One foot of a striding figure stands on a boulder, higher than the base frame. Under the boulder's skin, this part carries the leg.

- Below: the top of a 40 mm square steel tube of the base frame, which is the datum.
- Above: the underside of a 100 × 100 × 8 mm leg flange, 144 mm higher and centred over the tube.
- Four square nuts, 17 mm wide and 8 mm high, hang under the flange, 51 mm from its centre.
- Wind on the figure can load this leg with 525 N m at the datum.
- Damp, outdoors; 60 a year.

Bending governs, and it can come from any side, so I choose a square tube, stood on end. In 40 × 40 × 3 mm the section modulus is 4,800 mm³ square to a wall, and 525 N m gives 109 MPa. Across the corners it is only 3,640 mm³, and the stress is 144 MPa, which the tube also bears. A 30 × 30 × 2 tube would reach 281 MPa even square to a wall, above the 235 MPa yield of S235.

The width also suits its neighbours. It equals that of the tube below, so two walls stand directly over that tube's walls. It also stays clear of the nuts.

Both ends are sawn square, 144 mm apart, and welded to base tube and flange. It is painted with the base, against the damp.

The part in FreeCAD (millimetres):

```python
"""Right pedestal, drawn lying along x: its end at x = 0 stands on the base tube."""

import FreeCAD as App
import Part
from FreeCAD import Vector

RIGHT, LEFT = -1, 1
BOX_40 = {"w": 40, "h": 40, "wall": 3, "r": 1.5 * 3}
THICK = 8
FLANGE_TOP = {RIGHT: 200, LEFT: 80}
BASE_TOP = BOX_40["h"]
section = BOX_40
length = FLANGE_TOP[RIGHT] - 2 * THICK - BASE_TOP


def rounded_bar(w, h, r):
    """Solid bar along x from x = 0, centred on the axis, with its long edges rounded."""
    box = Part.makeBox(length, w, h, Vector(0, -w / 2, -h / 2))
    long_edges = [e for e in box.Edges if e.BoundBox.XLength > length / 2]
    return box.makeFillet(r, long_edges)


wall = section["wall"]
outer = rounded_bar(section["w"], section["h"], section["r"])
inner = rounded_bar(section["w"] - 2 * wall, section["h"] - 2 * wall, section["r"] - wall)
bar = outer.cut(inner)

result = bar
Part.show(result)
```
